Installers need a removable plate under a wall-mounted switchgear box, which they drill by hand for cable glands M12 to M63. They should be able to put a gland almost anywhere without the drill wandering.

The plate sits in a recess whose floor is 547 x 132 mm with 13 mm corner radii; the recess widens outwards at 45°. Ten M5 screws enter nuts with flat 7.5 mm spigots. From the recess's centre they are at x = ±75 and ±225, y = ±59.5, and at x = ±267, y = 0. The spigots stop the plate's inner face 1.2 to 1.5 mm behind the box's underside, and the plate should end flush within 0.5 mm. A foam gasket 15 mm wide is bonded round its inner face.

The box is hosed down, and the plate is earthed through its screws, which have serrated washers 10 mm wide under their heads. Quantity: 20,000 a year.

Flush within 0.5 mm, with the inner face stopped 1.2 to 1.5 mm deep, leads to 1.5 mm sheet: it ends between flush and 0.3 mm proud. DC01 drills easily by hand. At this volume a die pierces, dimples and blanks it, and powder coating protects it. The coating insulates, so the plate is earthed only where the serrated washers' teeth cut through it: they mustn't be left out or swapped for plain ones.

The outline is 545 x 130 mm with 12 mm corners, 1 mm inside the recess's floor all round. The screw holes are 6 mm. That gives an M5 screw 0.5 mm of play on each side and still leaves a 0.75 mm ring of plate on each spigot.

To hold the drill, 80 dimples are sunk from outside in a grid of 20 by 4 at 25 mm. Each is 0.6 mm deep and 3.2 mm wide at its mouth. The grid spans 475 x 75 mm and so stays inside the gasket's 515 x 100 mm window. An M63 hole on the centre line, which runs between the dimples and so needs its own punch mark, leaves about 18 mm to the gasket on each side for its locknut.

CAD program (FreeCAD, mm):

```python
"""Gland plate."""

import FreeCAD as App
import Part
from FreeCAD import Vector

GLAND_PLATE = (545, 130)
GLAND_R = 12
GLAND_T = 1.5
GLAND_HOLE = 6
GLAND_PITCH = 150
SCREW_INSET = 5.5
MARKS, MARK_PITCH, MARK_D, MARK_H = (20, 4), 25, 2, 0.6  # dimples that centre a drill
SCREW_X, SCREW_Y = (size / 2 - SCREW_INSET for size in GLAND_PLATE)
GLAND_SCREWS = [(i * GLAND_PITCH, s * SCREW_Y) for i in (-1.5, -0.5, 0.5, 1.5) for s in (-1, 1)] + [(-SCREW_X, 0), (SCREW_X, 0)]

length, width = GLAND_PLATE
plate = Part.makeBox(length, width, GLAND_T, Vector(-length / 2, -width / 2, 0))
corners = [e for e in plate.Edges if e.BoundBox.ZLength > GLAND_T / 2]
plate = plate.makeFillet(GLAND_R, corners)
plate = plate.cut([Part.makeCylinder(GLAND_HOLE / 2, GLAND_T, Vector(x, y, 0)) for x, y in GLAND_SCREWS])

columns, rows = MARKS
marks = [
    Part.makeCone(
        MARK_D / 2 + MARK_H,
        MARK_D / 2,
        MARK_H,
        Vector((i - (columns - 1) / 2) * MARK_PITCH, (j - (rows - 1) / 2) * MARK_PITCH, 0),
    )
    for i in range(columns)
    for j in range(rows)
]
plate = plate.multiFuse([mark.translated(Vector(0, 0, GLAND_T)) for mark in marks]).removeSplitter()
plate = plate.cut(marks)

result = plate
Part.show(result)
```
